The pump hose of a vacuum machine must pull on the machine's floor, not on its thin rear panel or on the bellows inside. This part holds the pump pipe, a stainless tube 25.4 mm outside that runs level, 60.3 mm above the floor, and out through a 44 mm hole in the panel. Vacuum in the bellows pulls along the pipe with 80 N. The floor has M5 threads 30 mm to either side of the pipe's axis, 32.1 mm in front of the panel's inner face. The panel has 4 mm holes for M3 screws, 24 mm to each side of the axis and 24 mm above and below it. A floor screw stands in the way: its head, 9.5 mm across and 2.75 mm high, is 15 mm to the left of the pipe's axis, seen from the machine's front, and 14.1 mm in front of the panel's inner face. A cable tie mount 19 mm square must stick on the part's front, its middle 42 mm straight above the pipe's axis. The tube is welded to the part and the whole polished. Build 200 a year, for indoor use.

Welding to stainless tube and polishing afterwards suggest stainless 304. One folded sheet, 3.04 mm thick, reaches both floor and panel, so it is laser cut and bent.

The upright is 76 mm wide and rises 55 mm above the pipe's axis, 3.5 mm past the tie mount. Its back lies flat on the panel, and a 25.6 mm hole takes the tube for welding. Four M3 threads are tapped straight into the sheet, about six turns each, so the panel's screws need no nuts.

An arch 44 mm wide and 16 high clears the floor screw's head by 2.2 mm at the side, and splits the fold into two feet of 16 mm. They are weakest at their screw slots, where 10 mm of each is left. If the panel gave no help, 80 N at 59 mm would bend two strips of 10 x 3.04 mm with about 153 MPa, still below the yield of some 205.

The foot slots are 9 by 6 mm, long in the pipe's direction. The back can therefore be drawn against the panel before the M5 screws are tightened.

The part in build123d (millimetres):

```python
"""Port plate."""

import math
from build123d import *

def corners(a, b, at=(0, 0)):
    """The four corners of a rectangle with half sides a and b."""
    return [(at[0] + i * a, at[1] + j * b) for i, j in ((-1, -1), (1, -1), (1, 1), (-1, 1))]


def either_side(half, at=(0, 0)):
    return [(at[0] - half, at[1]), (at[0] + half, at[1])]


SHEET = 1.9
PLATE = 3.04
KF25 = (40, 26.2, 25.4, 22.2)
KF_WEB = 3.9
DEPTH = 460
FOOT_H = 50
TUBE = 25.4
RIVET_HEAD = 0.6
FLOOR_UNDER = FOOT_H + TUBE + RIVET_HEAD
FLOOR_Z = FLOOR_UNDER + PLATE
AXIS_X, AXIS_Z = -126.5, 221
WELD_PLAY = 0.2  # added to the diameter of the hole in which the tube is welded
STUB_L, STUB_ROOT = 36, 73.5  # the vacuum chamber's pump stub: its length, and how far from the chamber's axis it begins
PUMP_Y, PUMP_DIP = 200, 30  # the pump stub leaves to the right, this many degrees under the level
CRADLE_TOE = 10
FOOT_SLOT = 9, 6  # length and width
VALVE_A = 50
PUMP_WAY = Vector(math.cos(math.radians(PUMP_DIP)), 0, -math.sin(math.radians(PUMP_DIP)))
PUMP_FACE = Vector(AXIS_X, PUMP_Y, AXIS_Z) + PUMP_WAY * (STUB_ROOT + STUB_L)
PIPE_X, _, PIPE_Z = PUMP_FACE + PUMP_WAY * (KF_WEB + VALVE_A)
PORT_W, PORT_TOP, PORT_R, PORT_ARCH = 76, 55, 5, (44, 16)  # the port plate stands on the floor and bears the pump's hose
PORT_M = 3
PORT_SCREWS = corners(24, 24)
PORT_FOOT_X = 30
PORT_FOOT_Y = 426


def folded(plane, t, *points):
    """The section of a sheet with square bends, from the corners of its middle line."""
    line = [Vector(p) for p in points]
    ways = [(b - a).normalized() for a, b in zip(line, line[1:])]
    left = [Vector(-w.Y, w.X) * (t / 2) for w in ways]
    shifts = [left[0], *(a + b for a, b in zip(left, left[1:])), left[-1]]
    outline = [p - s for p, s in zip(line, shifts)] + [p + s for p, s in zip(line, shifts)][::-1]
    with BuildSketch(plane) as section:
        Polygon(*[(p.X, p.Y) for p in outline], align=None)
        for corner, shift, a, b in zip(line[1:], shifts[1:], ways, ways[1:]):
            inward = shift * a.cross(b).Z
            fillet(section.vertices().sort_by_distance(corner - inward)[0], 2 * t)
            fillet(section.vertices().sort_by_distance(corner + inward)[0], t)
    return section.sketch


def round_bar(d, z0, z1, at=((0, 0),), mode=Mode.ADD):
    with Locations(*[(x, y, (z0 + z1) / 2) for x, y in at]):
        Cylinder(d / 2, abs(z1 - z0), mode=mode)


def bore(d, z0, z1, at=((0, 0),)):
    round_bar(d, z0, z1, at, Mode.SUBTRACT)


def standing_plate(wide, top, t, arch, foot_x, screw):
    """A plate across the pump line, on two feet that are folded toward -z; the line's axis is z, the plate's back z = 0."""
    floor = FLOOR_Z - PIPE_Z
    foot, toe = floor + t / 2, screw - CRADLE_TOE
    with BuildPart() as plate:
        extrude(folded(Plane.YZ, t, (top, -t / 2), (foot, -t / 2), (foot, toe)), amount=wide / 2, both=True)
        fillet(plate.edges().filter_by(Axis.Z).group_by(Axis.Y)[-1] + plate.edges().filter_by(Axis.Y).group_by(Axis.Z)[0], PORT_R)
        with BuildSketch():
            with Locations((0, floor)):
                RectangleRounded(arch[0], 2 * arch[1], PORT_R)
        extrude(amount=toe, mode=Mode.SUBTRACT)
        with BuildSketch(Plane.XZ.offset(-floor)):
            with Locations(*either_side(foot_x, (0, screw))):
                SlotOverall(*FOOT_SLOT, rotation=90)
        extrude(amount=-t, mode=Mode.SUBTRACT)
    return plate.part


with BuildPart() as plate:
    add(standing_plate(PORT_W, PORT_TOP, PLATE, PORT_ARCH, PORT_FOOT_X, PORT_FOOT_Y - DEPTH + SHEET))
    bore(KF25[2] + WELD_PLAY, -PLATE, 0)
    bore(PORT_M, -PLATE, 0, PORT_SCREWS)

result = plate.part
```
